A robot vacuum cleaner keeps its battery cell (18.6 mm across, 69 long, 40 g) behind an opening of 83.5 x 22.5 mm in its underside; this part closes the opening flush, carries the cell and must come off with a household screwdriver. Measured from the middle of the opening and up from the underside, the cell lies along x with its middle at x -1.5 and its axis 11.1 up, in a bay 19.6 wide; at the left the 1.5 mm chassis floor starts at x -41.75, with a pocket 9 wide and 3 deep above it, and at the right the bay's wall stands at x 36.3, with a free top edge 15 up and a hollow 9 wide below it, to x 38 and 13.5 up. Foam above the cell presses down with about 2 N, the part must stay shut when the packed robot falls 0.8 m, and 100,000 are needed a year.

The hatch has to hold about 2.4 N of foam and cell, and open without loose screws. I mould it in ABS, 83 x 22 x 1.5 mm, which leaves 0.25 mm all round.

A tongue 8 mm wide laps the chassis floor at the left by about 2.2 mm, and the hatch swings in about it. At the right one hook reaches up to the wall's top edge and laps it by 1 mm. Its arm is 13.5 mm long and about 1.3 thick, so snapping in strains it by 1.5 x 1.3 x 1 / 13.5² = 1.1 %, which ABS takes.

A slot of 1.5 x 9 mm in front of the hook lets a blade push it back. The mould forms the barb through the same slot, so it needs no slide.

Two ribs 4.8 mm high run lengthwise and stiffen the plate. Two saddles, 31.5 mm either side of the cell's middle, take its weight near the ends. Whether the hook holds in the drop is to be tested.

The model, in CadQuery:

```python
"""Battery hatch. It swings in about a tongue at its left end; the cell's pad holds the hook at its right end down on the catch. Heights are from the ground the robot stands on, 5 below its underside."""

import math
import cadquery as cq

WALL = 1.5  # the hatch's plate and tongue, as thick as the chassis floor
DRAFT = 0.6
UNDER = 5  # the underside above the floor
FLOOR = UNDER + WALL
HATCH_L = 83
HATCH_W = 22
HATCH_SLOT = (36.1, 1.5, 9)
HATCH_GAP, HATCH_CATCH, HATCH_BARB, HATCH_TONGUE = 0.25, 20, 1.1, (8, 2.5)  # tongue: width and reach
HATCH_RIB_Y, HATCH_RIB_H, CELL_SADDLE_X = 8.8, 4.8, 31.5  # two ribs stiffen the hatch, and the cell bears on it near its ends
CELL_D = 18.6
CELL_L = 69
CELL_X = -1.5
CELL_Z = 16.1


def taper(height):
    """How far a drafted wall of that height leans."""
    return height * math.tan(math.radians(DRAFT))


def blend(*levels):
    """A ruled loft through rectangular wires."""
    return cq.Workplane(obj=cq.Solid.makeLoft(list(levels), True))


def hook(width, z0, catch, barb=0.6, thick=1.15, head=1.6):
    """A snap arm that rises from z0 behind x = 0; its barb points to +x above the height catch."""
    lean = taper(catch - z0)
    back = 2 * lean - thick

    def level(z, x0, x1, less):
        return cq.Workplane("XY", origin=((x0 + x1) / 2, 0, z)).rect(x1 - x0, width - 2 * less).val()

    arm = blend(level(z0, -thick, 0, 0), level(catch, back, lean, lean))
    barbed = blend(
        level(catch, back, lean + barb, lean),
        level(catch + 0.3, back, lean + barb, lean),
        level(catch + head, back + 0.05, lean - 0.15, lean + 0.05),
    )
    return arm.union(barbed)


CELL_BAY = (-HATCH_L / 2 - HATCH_GAP, HATCH_SLOT[0] + HATCH_GAP + 0.1)  # from the hatch's tongue to its hook

(x, slot_w, slot_l), (tongue_w, reach) = HATCH_SLOT, HATCH_TONGUE

plate = (
    cq.Workplane("XY", origin=(0, 0, UNDER))
    .rect(HATCH_L, HATCH_W)
    .extrude(WALL)
    .edges("|Z")
    .fillet(0.8)
    .faces("<Z")
    .edges()
    .chamfer(0.5)
)
slot = cq.Workplane("XY", origin=(x + slot_w / 2, 0, UNDER)).rect(slot_w, slot_l).extrude(WALL)
saddles = (
    cq.Workplane("XY", origin=(CELL_X, 0, FLOOR))
    .rarray(2 * CELL_SADDLE_X, 1, 2, 1)
    .rect(1, 2 * HATCH_RIB_Y)
    .extrude(3.5, taper=DRAFT)
)
cell = cq.Workplane("YZ", origin=(CELL_X - CELL_L / 2, 0, CELL_Z)).circle(CELL_D / 2).extrude(CELL_L)
ribs = (
    cq.Workplane("XY", origin=(sum(CELL_BAY) / 2, 0, FLOOR))
    .rarray(1, 2 * HATCH_RIB_Y, 1, 2)
    .rect(CELL_BAY[1] - CELL_BAY[0] - 1.6, 1.1)
    .extrude(HATCH_RIB_H, taper=DRAFT)
)
tongue = (
    cq.Workplane("XY", origin=(-HATCH_L / 2, 0, FLOOR))
    .rect(2 * reach, tongue_w)
    .extrude(WALL)
    .edges("|Z")
    .fillet(1)
)
snap = hook(slot_l - 1, FLOOR, HATCH_CATCH, barb=HATCH_BARB, thick=1.35, head=2.6).translate((x, 0, 0))

result = plate.cut(slot).union(saddles).cut(cell).union(ribs).union(tongue).union(snap)
```
